- Joins the rear of a robot's base to its socket panel, and gives the cables room to turn.
- Datum: centre of the base's flat rear face; x across, y away from the ceiling, z outward, in mm.
- Base: opening x ±68, y −94 to 62; M5 threads at x = ±76, y = −84, 0 and 76; 1 mm gasket.
- Ceiling plate at y = −114.
- Panel: 3 mm steel sheet, 180 × 222, on a 1 mm rubber gasket that needs even pressure all round.
- Behind the panel, sockets reach in 13 mm and a battery 48 mm.
- Coolant spray, IP67. Little load beyond plugs being pushed in.
- 800 a year.

This is a deep frame with two sealing faces and many screw lugs. Sand-cast A356 gives that in one piece; bent sheet would need welded, leak-tight corners.

The box is 58 mm deep with an 8 mm floor. The battery then ends just short of the opening, which stays free for the cables. The walls are 5 mm (4.7 mm at the thinnest, along top and bottom) with 2° of draft, and open toward the panel. There the box is 224 mm high, which clears the ceiling plate by 2 mm.

The thin panel would bow between distant screws and let the gasket go slack. Eighteen M4 threads therefore stand about 40 mm apart, in lugs that run down to the floor. A band 20 mm deep and 2 mm proud widens both sides at the panel.

Six M5 screws go through the floor into the base, with their heads on spot faces 2 mm deep. They are driven from inside before the panel goes on. Both end faces are milled flat for the gaskets.

The model, in FreeCAD:

```python
"""Connector box. z = 0 is its own rear face, which stands 0.8 mm off the base's on the squeezed gasket."""

import math
import FreeCAD as App
import Part
from FreeCAD import Vector

PITCH = {3: 0.5, 4: 0.7, 5: 0.8, 6: 1, 8: 1.25, 10: 1.5, 12: 1.75, 16: 2}  # ISO 261
CLEARANCE = {3: 3.4, 4: 4.5, 5: 5.5, 6: 6.6, 8: 9, 10: 11, 16: 18}  # ISO 273 medium, but M16 is 0.5 wider
COUNTERBORE = {3: 6.5, 4: 8, 5: 10, 6: 11, 8: 15, 10: 18}
SPOT = 2
STOCK, RIM = 3, -2  # half the height of a facing cut, and the z of the rear face as cast: 2 mm comes off each end
COVER_T = 3  # steel sheet: with screws some 40 apart it keeps a gasket squeezed by 0.12 to 0.2
LUG_D = 11


def corners(x, y):
    return [(x, y), (-x, y), (-x, -y), (x, -y)]


NECK_WINDOW = (-68, -94, 68, 62, 12)  # x and y of two opposite corners, and the corner radius
BOX_W, BOX_H, BOX_DEPTH, BOX_WALL, BOX_R = 87, 110, 58, 5, 10  # half width and half height
BOX_RIM = (20, 2)  # along both sides of the panel: its width, and how far it stands out
BOX_SCREWS = [(x, y) for x in (-76, 76) for y in (-84, 0, 76)]  # M5 x 16, ISO 4762
BOX_GRIP = 6
PANEL_SCREWS = [*corners(79, 102), *corners(83, 60), *corners(83, 20), *corners(40, 105), (0, 105), (0, -105)]  # M4 x 12, ISO 7380


def rounded(x, y, radius):
    """A rounded rectangle of these half sizes."""
    return -x, -y, x, y, radius


def outline(x0, y0, x1, y1, r, z):
    """The wire of a rounded rectangle at height z."""
    k = r * (1 - math.sqrt(0.5))

    def line(a, b):
        return Part.LineSegment(Vector(*a, z), Vector(*b, z)).toShape()

    def arc(a, b, c):
        return Part.Arc(Vector(*a, z), Vector(*b, z), Vector(*c, z)).toShape()

    return Part.Wire([
        line((x0 + r, y0), (x1 - r, y0)),
        arc((x1 - r, y0), (x1 - k, y0 + k), (x1, y0 + r)),
        line((x1, y0 + r), (x1, y1 - r)),
        arc((x1, y1 - r), (x1 - k, y1 - k), (x1 - r, y1)),
        line((x1 - r, y1), (x0 + r, y1)),
        arc((x0 + r, y1), (x0 + k, y1 - k), (x0, y1 - r)),
        line((x0, y1 - r), (x0, y0 + r)),
        arc((x0, y0 + r), (x0 + k, y0 + k), (x0 + r, y0)),
    ])


def drafted(rectangle, z0, z1, draft):
    """A prism that narrows from z0 to z1."""
    x0, y0, x1, y1, radius = rectangle
    lean = abs(z1 - z0) * math.tan(math.radians(draft))
    return Part.makeLoft([
        outline(x0, y0, x1, y1, radius, z0),
        outline(x0 + lean, y0 + lean, x1 - lean, y1 - lean, radius, z1),
    ], True, True)


def radially(x, y):
    return math.degrees(math.atan2(y, x))


def slot(r, z):
    """The wire of a slot that runs from the origin along x."""
    a, b, c, d = Vector(0, r, z), Vector(0, -r, z), Vector(30, -r, z), Vector(30, r, z)
    return Part.Wire([
        Part.Arc(a, Vector(-r, 0, z), b).toShape(),
        Part.LineSegment(b, c).toShape(),
        Part.Arc(c, Vector(30 + r, 0, z), d).toShape(),
        Part.LineSegment(d, a).toShape(),
    ])


def notches(points, outward, d, z0, z1, draft=1.5):
    """Round-ended notches that widen from z0 to z1: lugs in a room. outward gives the way that they open."""
    wide = d / 2 + abs(z1 - z0) * math.tan(math.radians(draft))
    notch = Part.makeLoft([slot(d / 2, z0), slot(wide, z1)], True, True)
    return [notch.rotated(Vector(0, 0, 0), Vector(0, 0, 1), outward(x, y)).translated(Vector(x, y, 0))
            for x, y in points]


def tapped(size, depth):
    """A tapped hole down from the origin, with its drill point."""
    r = (size - PITCH[size]) / 2
    bottom = depth + 2 * PITCH[size]
    point = r / math.tan(math.radians(140 / 2))
    profile = [(0, 0), (size / 2, 0), (size / 2, -depth), (r, -depth), (r, -bottom), (0, -bottom - point), (0, 0)]
    face = Part.Face(Part.makePolygon([Vector(x, 0, z) for x, z in profile]))
    return face.revolve(Vector(0, 0, 0), Vector(0, 0, 1), 360)


def box_casting():
    top = BOX_DEPTH - RIM
    skin = drafted(rounded(BOX_W + 2, BOX_H + 1.7, BOX_R), top, RIM, draft=2)
    rim = drafted(rounded(BOX_W + 2 + BOX_RIM[1], BOX_H + 2, BOX_R), top, BOX_DEPTH - BOX_RIM[0], draft=2)
    skin = skin.fuse(rim).removeSplitter()

    room = drafted(rounded(BOX_W + 2 - BOX_WALL, BOX_H + 2 - BOX_WALL, BOX_R - 4), top, BOX_GRIP + SPOT, draft=2)
    room = room.cut(notches(PANEL_SCREWS, lambda x, y: radially(int(x / (BOX_W - LUG_D)), int(y / (BOX_H - LUG_D))), LUG_D, top, 0))
    room = room.fuse(drafted(NECK_WINDOW, BOX_GRIP + SPOT, RIM - 12, draft=3)).removeSplitter()
    return skin, room


def make_connector_box():
    skin, room = box_casting()
    box = skin.cut(room)
    for z in (-2 * STOCK, BOX_DEPTH):
        box = box.cut(Part.makeCylinder(2 * BOX_H, 2 * STOCK, Vector(0, 0, z)))

    drills = []
    for x, y in BOX_SCREWS:
        seat = Part.makeCylinder(COUNTERBORE[5] / 2, SPOT, Vector(x, y, BOX_GRIP))
        passage = Part.makeCylinder(CLEARANCE[5] / 2, BOX_GRIP + 0.5, Vector(x, y, -0.5))
        drills += [seat, passage]
    thread = tapped(4, math.ceil(12 - COVER_T + 2 * PITCH[4]))
    drills += [thread.translated(Vector(x, y, BOX_DEPTH)) for x, y in PANEL_SCREWS]
    return box.cut(drills)


result = make_connector_box()
Part.show(result)
```
